The centre gutter of a delivery robot drains through a rubber hose at each end. We need the outlet that joins gutter and hose.

Take the upper face of the gutter's floor as datum. The floor is 2 mm thick, of aluminium 6061, and has a 12.2 mm hole. The hose has a 12 mm bore and a 16 mm outside, and hangs straight down; an ear clip 7 mm wide holds it. Nothing may stand above the datum, or water would stay in the gutter. There is free room for 60 mm below it.

The only load is the hose's weight and a tug when it is replaced. The water carries grit and leaves. Two per robot, 200 a year.

A short piece of tube is all this needs: aluminium 6061, so that it can be welded to the gutter, sawn to length and tumbled to round off the edges for the hose.

The outside is 12 mm, for the hose's bore and the 12.2 mm hole. A 1.5 mm wall is thick enough to weld to a 2 mm floor, and leaves a 9 mm bore for water and leaves.

It is 30 mm long. The top lies flush with the gutter's floor, so no rim holds water back. That leaves 28 mm below the gutter: 25 mm for the hose and its clip, and 3 mm for the weld. There is no barb, because the clip does the holding and a plain tube needs no turning.

The part in FreeCAD (millimetres):

```python
"""Nozzle."""

import FreeCAD as App
import Part
from FreeCAD import Vector

DOWNPIPE = 12
NOZZLE = (1.5, 30)


def rod(d, z0, z1):
    return Part.makeCylinder(d / 2, z1 - z0, Vector(0, 0, z0))


result = rod(DOWNPIPE, -NOZZLE[1], 0).cut(rod(DOWNPIPE - 2 * NOZZLE[0], -NOZZLE[1], 0))
Part.show(result)
```
